- Connects a cell's contact to a soldered lead inside the battery holder of a small robot car.
- Lies flat on the holder's inner end wall. Datum: a 2.5 mm tubular rivet on the cell's axis, which also holds the contact: either a cone head of 5.8 mm or a spring whose base is 7 mm across.
- The lead, AWG 26, comes through the wall 5.4 mm to the side of the rivet and 5.35 mm below it.
- A pull on the lead must not tear the joint off the wall.
- The holder's floor is 1.8 mm below the lead's centre, and a plastic barrier stands 1.6 mm to its side, before the next terminal.
- Current: 1.7 A at most.
- Dry rooms; a leaking cell now and then.
- 12,000 a year.

This is a flat job, so I stamp it from 0.3 mm brass strip, which conducts and solders well, and plate it with nickel against corrosion.

A 7 mm disc lies under the rivet. It gives the spring's base turn a full seat, and its 2.6 mm hole passes the rivet.

From the disc a straight tail runs to the lead. The offsets of 5.4 and 5.35 mm make it 7.6 mm from hole to eye. It is 3 mm wide with a round end, so it keeps 0.1 mm off the barrier and 0.3 mm off the floor. At 1.7 A that section of 0.9 mm² carries 1.9 A/mm².

The eye is 0.8 mm, enough for the bare strands but not for the insulation. The lead comes through the wall and is soldered in the eye from the inside. A pull from outside then draws the tail against the wall instead of peeling it off. Small radii of 0.5 mm ease the corners between disc and tail.

The model, in CadQuery:

```python
"""Terminal tag. Its lead comes through the wall and is soldered in the tail's eye, so that a pull only draws the tail against the wall."""

import math
import cadquery as cq

CELL_D = 14.3
HOLDER_WALL = 1.4
CELL_PITCH = 15.6
CELL_Z = HOLDER_WALL + CELL_D / 2
LEAD_Z = 3.2
LEAD_APART = 4.8
STRIP_T, STRIP_D, STRIP_HOLE_D, TAIL_WIDTH, TAIL_HOLE_D = 0.3, 7.0, 2.6, 3.0, 0.8
TAIL_RUN, TAIL_DROP = (CELL_PITCH - LEAD_APART) / 2, CELL_Z - LEAD_Z
TAG_TAIL = math.hypot(TAIL_RUN, TAIL_DROP)

blank = (
    cq.Workplane("XY")
    .circle(STRIP_D / 2)
    .extrude(STRIP_T)
    .pushPoints([(TAG_TAIL / 2, 0)])
    .slot2D(TAG_TAIL + TAIL_WIDTH, TAIL_WIDTH)
    .extrude(STRIP_T)
    .edges("|Z")
    .filter(lambda e: 0 < e.Center().x < STRIP_D / 2)
    .fillet(0.5)
)

tag = (
    blank.faces(">Z")
    .workplane(origin=(0, 0, 0))
    .pushPoints([(0, 0)])
    .hole(STRIP_HOLE_D)
    .pushPoints([(TAG_TAIL, 0)])
    .hole(TAIL_HOLE_D)
)

result = tag
```
